- Two of these hold the camera in the nose of a quadcopter, one on each side: 100,000 a year.
- Datum: the camera's tilt axis, crosswise. Distances run aft and up from it.
- Camera: 19 mm wide, 5 g, with an M2 thread in each side on the axis. The pilot sets it from level to 40° up, and it must then stay put.
- The lens has a rim 14 mm across, 16 mm from the axis; its glass bulges to 16.6 mm in the middle. A flat, upright obstacle that passes between the propellers should meet the cheek first at any of those tilts.
- Lower plate: top face 19.5 mm below the axis, 2.5 mm thick, with a slot of 10.3 x 2.3 mm centred 16 mm aft.
- Upper plate: underside 10.5 mm above, 2.5 mm thick, with a slot of 3.3 x 2.3 mm centred 14 mm aft.
- Both plates begin 1.5 mm aft of the axis. On each side their slots are centred 10.5 mm from the centreline. The ground is 25 mm below the axis.
- A 5 mm post stands 5 mm aft, its middle 14.5 mm from the centreline.

Between the camera's side and the post there are 12 - 9.5 = 2.5 mm. A flat cheek of 2 mm fits, and being flat, one shape serves both sides. It is routed from phenolic laminate.

Tabs of 10 and 3 mm drop into the two slots with 0.15 mm of play at each side. They enter the plates by 2.3 and 1.9 mm, so neither stands proud. The closed plates then hold the cheek without screws of its own.

An M2 screw through a 2.1 mm hole clamps the cheek to the camera and sets the friction. A second hole 4 mm forward takes a shorter camera, and a slot below takes one with two screws a side. The slot is straight, so it fixes that camera's tilt; to set it from level to 40° would take an arc round the pivot hole.

The front edge runs out to a rounded point 17.9 mm ahead of the axis. The lens's rim reaches 17.5 mm at its worst tilt, so a flat obstacle meets the cheek first, but only just. Three windows lighten the sheet.

CAD program (CadQuery, mm):

```python
"""Camera cheek. Flat; x runs aft and y up, and the camera's tilt axis is at (-102, 25)."""

import cadquery as cq

PLATE_T = 2.5
CHEEK_T = 2
BOTTOM_Z = 3
ARM_Z = BOTTOM_Z + PLATE_T
STANDOFF_LONG = 30
TOP_Z = ARM_Z + STANDOFF_LONG
M2_CLEAR = 2.2
RELIEF_R = 0.8
TOP_TAB, FOOT_TAB = (-88, 3), (-86, 10)  # middle and length of the cheeks' tabs
CAMERA_X = -102
CAMERA_Z = 25
PIVOT_HOLE = 2.1


def rounded(corners):
    """A plate through corners (x, y, radius)."""
    plate = cq.Workplane("XY").polyline([c[:2] for c in corners]).close().extrude(CHEEK_T)
    for x, y, radius in corners:
        if radius:
            corner = cq.selectors.NearestToPointSelector((x, y, CHEEK_T / 2))
            plate = plate.edges("|Z").edges(corner).fillet(radius)
    return plate


top, foot = [(tab[0] - tab[1] / 2, tab[0] + tab[1] / 2) for tab in (TOP_TAB, FOOT_TAB)]
tab_top, tab_foot = TOP_Z + PLATE_T - 0.6, BOTTOM_Z + 0.2
edge = [(-121, 25, 4), (-109.5, 1.8, 4), (-101, 1.8, 1.5), (-101, ARM_Z, 0), (foot[0], ARM_Z, 0), (foot[0], tab_foot, 0.3), (foot[1], tab_foot, 0.3), (foot[1], ARM_Z, 0),
        (-74, ARM_Z, 1.5), (-83, TOP_Z, 1), (top[1], TOP_Z, 0), (top[1], tab_top, 0.3), (top[0], tab_top, 0.3), (top[0], TOP_Z, 0), (-101, TOP_Z, 0), (-101, 39, 0.8)]
windows = [[(-113.5, 17.5, 1.5), (-107.5, 7.5, 2), (-95, 9.5, 1.5), (-101, 17.5, 2)],
           [(-89.5, 22, 1), (-89.5, 9, 1), (-79.5, 9, 1)],
           [(-96.5, 32.5, 1.2), (-96.5, 27, 1.2), (-91, 24, 1.2), (-84.5, 24, 1), (-86.5, 32.5, 1.2)]]
reliefs = [(x + way * RELIEF_R / 2, ARM_Z - RELIEF_R / 2) for x, way in ((foot[0], -1), (foot[1], 1), (-101, 1))]
reliefs += [(x + way * RELIEF_R / 2, TOP_Z + RELIEF_R / 2) for x, way in ((top[0], -1), (top[1], 1), (-101, 1))]

cheek = rounded(edge).cut(cq.Workplane("XY").pushPoints(reliefs).circle(RELIEF_R).extrude(CHEEK_T))
for window in windows:
    cheek = cheek.cut(rounded(window))

# for a camera with two screws a side
slot = cq.Workplane("XY").center(CAMERA_X - 2, CAMERA_Z - 4.3).slot2D(9 + M2_CLEAR, M2_CLEAR).extrude(CHEEK_T)
# a shorter camera sits in the forward hole
pivots = (
    cq.Workplane("XY")
    .pushPoints([(CAMERA_X, CAMERA_Z), (CAMERA_X - 4, CAMERA_Z)])
    .circle(PIVOT_HOLE / 2)
    .extrude(CHEEK_T)
)

result = cheek.cut(slot).cut(pivots)
```
